Dirty water must not slip out between a pool robot's filter basket and its cover. We need the seal for that joint.

The basket's rim is a rectangle of 212 × 68 mm outside, with 5.5 mm corners and a wall 2 mm thick. The cover is flat underneath and snaps on with two light hooks, one at each short end. Round the flat, but for short gaps, runs a skirt that stands 0.2 mm outside the rim, with a 1 mm radius at its root. Shut, the flat stands 2.8 mm above the rim, give or take moulding tolerance. Ribs under the cover begin about 6 mm inside the rim's outer edge.

Owners take the cover off after every clean, so the seal must stay with the cover and recover each time. It sits in chlorinated water. 40,000 a year.

Light hooks can't squeeze solid rubber, so the seal is a ring of closed-cell EPDM sponge. It is die-cut from sheet with an adhesive back, and sticks to the cover.

At 4 mm thick it is pressed to 2.8 mm, a squeeze of 30%. That takes up some warp in two thin mouldings and still lets the sponge recover.

The ring follows the rim's outside, 212 × 68 mm with 5.5 mm corners. It is 4.1 mm wide, about twice the rim's wall. The spare width all lies inside the wall, so a ring stuck on too far inward bares the wall by as much. It must therefore be laid along the cover's skirt. Ring and rim each have about 0.2 mm of play in the skirt, so some 1.5 mm of the 2 mm wall still bears on the sponge. The ring's outer 0.8 mm lies over the radius at the skirt's root, which dents its edge by 0.4 mm; the sponge takes that up. The width also gives the adhesive more area, and leaves about 2 mm to the cover's ribs.

The model, in build123d:

```python
"""Cover gasket."""

from build123d import *

DRAFT = 1
BASKET_MOUTH = (106, 55, 123)
GASKET_T = 4
GASKET_W = 4.1


def pad(plane, at, length, width, height, draft=DRAFT, radius=0, mode=Mode.ADD):
    """An oblong pad or pocket on the plane, which narrows by its draft."""
    with BuildSketch(plane) as outline:
        with Locations(at):
            RectangleRounded(length, width, radius) if radius else Rectangle(length, width)
    return extrude(outline.sketch, height, taper=draft, mode=mode)


MOUTH_L, MOUTH_W = 2 * BASKET_MOUTH[0], BASKET_MOUTH[2] - BASKET_MOUTH[1]
COVER_GASKET = (MOUTH_L, MOUTH_W, 5.5)


def gasket(length, width, corner):
    """A ring of closed-cell sponge, as thick as it is cut."""
    with BuildPart() as ring:
        pad(Plane.XY, (0, 0), length, width, GASKET_T, 0, corner)
        pad(Plane.XY, (0, 0), length - 2 * GASKET_W, width - 2 * GASKET_W, GASKET_T, 0, corner - GASKET_W, Mode.SUBTRACT)
    return ring.part


result = gasket(*COVER_GASKET)
```
